Design the eye that joins an air cylinder to its pivot pin; one serves at the rod and one at the tail, so 80 are needed a year. The pull is up to 6.7 kN, repeated at every lift, while the tail eye turns slowly through about 60° and the rod eye through a few degrees. From the pin's centre: the pin is 30 mm and runs in a plain bush of 34 mm outside diameter and 40 mm length; the fork's faces stand 41 mm apart; at the rod, a cross plate 84 mm wide, centred over the pin, lies 67 mm to one side, and the eye leans up to 10° towards it. The rod ends in an M20x1.5 thread, 24 mm long. The tail stud has the same thread, 38 mm long: 24 mm of it enters the eye, and a thin nut on the rest locks it. Both stand square to the pin.

The bush sets the thickness: at 40 mm the eye supports its whole length and keeps 1 mm of play in the fork. Pressure on the bush is 6,700 / (30 × 40) = 5.6 MPa.

The eye is milled from C45 flat bar, 60 mm wide with a 30 mm nose radius. That leaves 13 mm round the 34 mm bore and, with the rod eye leaning 10°, 28 mm to the cross plate. Two walls of 13 × 40 mm carry the pull at about 6 MPa, so stress doesn't govern; room for bush and thread does.

The end face lies 54 mm from the pin. This allows 27 mm of full thread for the 24 mm rod end, and the tapping hole's full diameter ends 5.5 mm short of the bore. The point of a common 118° drill is 5.6 mm long and would just break through, so the hole is drilled with a 140° point: at 3.4 mm, it leaves 2.1 mm. A chamfer leads the bush in.

The part in build123d (millimetres):

```python
"""Cylinder eye."""

from build123d import *

PITCH = {4: 0.7, 5: 0.8, 6: 1, 8: 1.25, 10: 1.5, 12: 1.75, 16: 2, 20: 2.5, 24: 3}
BUSH = (30, 34, 40)  # ISO 3547
EYE_L = 54
EYE_R = 30
EYE_W = BUSH[2]
ROD_THREAD = 20
ROD_PITCH = 1.5
ROD_TIP = 24
DOWN = (Align.CENTER, Align.CENTER, Align.MAX)
MID = Align.CENTER
AHEAD = Plane.YZ.location


def drill(places, diameter, depth):
    with Locations(*places):
        Cylinder(diameter / 2, depth, align=DOWN, mode=Mode.SUBTRACT)


def tap(places, diameter, depth, pitch=None, run_out=3):
    """A blind thread, drilled some pitches deeper."""
    pitch = pitch or PITCH[diameter]
    drill(places, diameter, depth)
    drill(places, round((diameter - pitch) * 20) / 20, depth + run_out * pitch)


def lead_in(places, diameter, size=0.5):
    with Locations(*places):
        Cone(diameter / 2 - size, diameter / 2 + size, 2 * size, align=DOWN, mode=Mode.SUBTRACT)


with BuildPart() as eye:
    with BuildSketch():
        Circle(EYE_R)
        Rectangle(EYE_L, 2 * EYE_R, align=(Align.MIN, MID))
    extrude(amount=EYE_W / 2, both=True)
    drill([Pos(0, 0, EYE_W / 2)], BUSH[1], EYE_W)
    lead_in([Pos(0, 0, EYE_W / 2)], BUSH[1])
    tap([Pos(EYE_L, 0, 0) * AHEAD], ROD_THREAD, ROD_TIP + 3, ROD_PITCH)

result = eye.part
```
